Joins a robot's arm tube to a joint that can be unclamped for service.

- Datum: the seam's plane; distances run toward the tube.
- The joint's flange: 84 mm neck, 90 mm lip with a 15° back flank, and face teeth that stand 0.6 mm to each side of the seam. Teeth and gaps of 20° take turns, except for one tooth and the gap beside it, which are 40° each. They take the torque and allow one position only.
- A two-part V-clamp grips both lips. It is 113 mm across and reaches 5.2 mm from the seam. With its screws at 4 N m it presses the flanges together with 29 kN.
- A rubber cover over the clamp needs a shoulder at 7.2 mm, to match the joint's 115 mm diameter.
- The tube: 86 mm outside, bored to 80.6 mm for 20.5 mm, starting at 25.2 mm. It is bonded on.
- Two leads pass through the middle.
- 150 N m in bending or torsion.
- 8,000 a year.

Apart from its teeth this is a round part with close fits at both ends, so it is turned from thick 6061-T6 tube. The teeth are milled and the piece is anodised.

The lip copies the joint's: 90 mm across with a 15° flank. Behind it the 84 mm neck leaves room for the clamp. Its 2.5 mm wall is, with the spigot's root, the weakest section between seam and tube, and 150 N m of bending makes 150,000 / 12,670 = 12 MPa there.

The lip works much harder. The clamp's 29 kN puts 106 N on each millimetre of its round, 1.7 mm outside the neck, and behind a tooth gap the lip's root is only 2.1 mm thick. That makes 106 × 1.7 / (2.1² / 6) = 245 MPa if the teeth beside the gap take no share. Thick 6061-T6 tube is sure of only 240 MPa, so the root's surface may yield a little when the clamp is first tightened. To bend the root right through takes 240 × 2.1² / 4 = 265 N mm on each millimetre. The clamp brings 106 × 1.7 = 180, or 223 if 150 N m of bending adds its full 25 N to the 106. So the lip holds with little to spare, and the clamp's screws must not be tightened past 4 N m.

The gaps between the teeth are cut 0.3 mm deeper than the joint's. The seam then bears at one level only, instead of on tips and floors at once.

From the 115 mm shoulder a cone runs down to the tube's 86 mm. The spigot is 80.5 mm across and 20 mm long; bending shears its glue at about 1.5 MPa. The bore narrows only from 79 to 75 mm, so no undercut is needed. The price is a thick, heavy cone.

The part in CadQuery (millimetres):

```python
"""Upper tube end. Z = 0 is the seam, and the tube lies toward -Z."""

import math
import cadquery as cq

PORT_R = 57.5  # the radius of the large joint's shoulder
BOND = 0.025  # half the glue line between spigot and tube
NECK_R = 42
NECK_WALL, LIP, LIP_EDGE, FLANK = 2.5, 3, 2.2, 15
TEETH, TOOTH, TOOTH_PLAY, TOOTH_LEAD = 9, 0.6, 0.02, 0.25  # they stand this far each side of the seam
TOOTH_RELIEF = 0.3  # output flanges and tube ends have deeper gaps, so that each seam bears on their tips alone
TOOTH_GAPS = [180 / TEETH * k for k in (*range(2, 2 * TEETH, 2), -1)]  # where each starts: one wide tooth and one wide gap let a seam close one way only
FAR_SHOULDER = 7.2
UPPER_R = 43
FLARE_LAND = 5
UPPER_FLARE = 13
LAP, LAP_WALL, LAP_BORE = 20, 2.7, 5.5  # bonded length of the tube ends; there the tube's bored wall, and both walls together


def slope(degrees):
    return math.tan(math.radians(degrees))


def chamfered(corners):
    """An outline of (r, z); a third number chamfers that corner."""
    points = []
    for before, corner, after in zip([corners[-1], *corners], corners, [*corners[1:], corners[0]]):
        for other in (before, after) if len(corner) > 2 else ():
            share = corner[2] / math.dist(corner[:2], other[:2])
            points.append(tuple(c + (o - c) * share for c, o in zip(corner[:2], other)))
        if len(corner) == 2:
            points.append(corner)
    return points


def turned(corners, arc=360):
    return cq.Workplane("XZ").polyline(chamfered(corners)).close().revolve(arc, (0, 0, 0), (0, 1, 0))


def ring_outline(inner, outer, foot, top):
    return [(inner, foot), (outer, foot), (outer, top), (inner, top)]


LIP_ROOT = LIP_EDGE + LIP * slope(FLANK)


def lip_outline(neck, shoulder):
    """A clamp flange from its bore over the lip to the shoulder, before the teeth are cut."""
    return [(neck - NECK_WALL, TOOTH), (neck + LIP, TOOTH, 0.3), (neck + LIP, -LIP_EDGE), (neck, -LIP_ROOT), (neck, -shoulder)]


def tooth_gaps(neck, relief=0):
    """The gaps between the face teeth, with a lead-in on each flank; two like flanges mesh when one is turned over about X."""
    inner, outer, arc, floor = neck - NECK_WALL - 2, neck + LIP + 2, 180 / TEETH, -TOOTH - relief
    lead = [(-1, floor), (TOOTH_PLAY, floor), (TOOTH_PLAY, TOOTH - TOOTH_LEAD), (TOOTH_PLAY + TOOTH_LEAD + TOOTH, 2 * TOOTH), (-1, 2 * TOOTH)]
    gap = turned(ring_outline(inner, outer, floor, 2 * TOOTH), arc)
    for angle, side in ((0, -1), (arc, 1)):
        flank = (
            cq.Workplane("YZ", origin=(inner + 0.5, 0, 0))
            .polyline([(side * y, z) for y, z in lead])
            .close()
            .extrude(outer - inner - 1)
        )
        gap = gap.union(flank.rotate((0, 0, 0), (0, 0, 1), angle))
    gaps = cq.Workplane()
    for angle in TOOTH_GAPS:
        gaps = gaps.add(gap.rotate((0, 0, 0), (0, 0, 1), angle))
    return gaps.combine()


def tube_end_outline(neck, flare_r, tube_r, flare):
    """The flared end of a tube: clamp flange, cone, and a spigot that is bonded in while a jig clocks the teeth."""
    land = -FAR_SHOULDER - FLARE_LAND
    foot, spigot_r = land - flare, tube_r - LAP_WALL - 2 * BOND
    bore = neck - NECK_WALL
    return [*lip_outline(neck, FAR_SHOULDER), (flare_r, -FAR_SHOULDER, 0.4), (flare_r, land, 0.8), (tube_r, foot), (spigot_r, foot), (spigot_r, foot - LAP, 0.8),
            (tube_r - LAP_BORE, foot - LAP, 0.5), (tube_r - LAP_BORE, foot), (bore, land)]


result = turned(tube_end_outline(NECK_R, PORT_R, UPPER_R, UPPER_FLARE)).cut(tooth_gaps(NECK_R, TOOTH_RELIEF))
```
